Needed 40 times a year, this part keeps a forklift's rear frame from sliding off the level pin on which it rocks by ±2°. The pin is 90 mm in diameter, has four M12 threads 24 mm deep on a 56 mm circle in its end, and stands 0.3 mm proud of a bronze bush whose flange is 130 mm across; braking can pull the frame against the part with about 13 kN, in a dusty place close to the floor.

The frame's pull has to pass from the bush's flange into the pin's end. A plain disc does that: laser-cut from 15 mm S355, drilled, and zinc-plated against rust.

It is 130 mm across, the same as the flange, so the whole bronze face can bear. From 92 to 130 mm that face has 6,600 mm², and 13 kN press it with only 2 MPa. As the pin stands 0.3 mm proud, the disc clamps on steel and the frame stays free to rock.

Four 13.5 mm holes on the 56 mm circle take M12 screws. With 15 mm of disc, a screw 30 mm long enters the pin by 15 mm and stays clear of the thread's end. The disc has no hole in the middle, so it also covers the pin's end.

The part in CadQuery (millimetres):

```python
"""Pivot cap."""

import cadquery as cq

CLEAR = {3: 3.4, 4: 4.5, 5: 5.5, 6: 6.6, 8: 9, 10: 11, 12: 13.5, 16: 17.5, 20: 22}  # ISO 273, medium
BUSH_FLANGE_D = 130
CAP_CIRCLE = 56
CAP_T = 15

result = (
    cq.Workplane("XY")
    .circle(BUSH_FLANGE_D / 2)
    .polarArray(CAP_CIRCLE / 2, 45, 360, 4)
    .circle(CLEAR[12] / 2)
    .extrude(CAP_T)
)
```
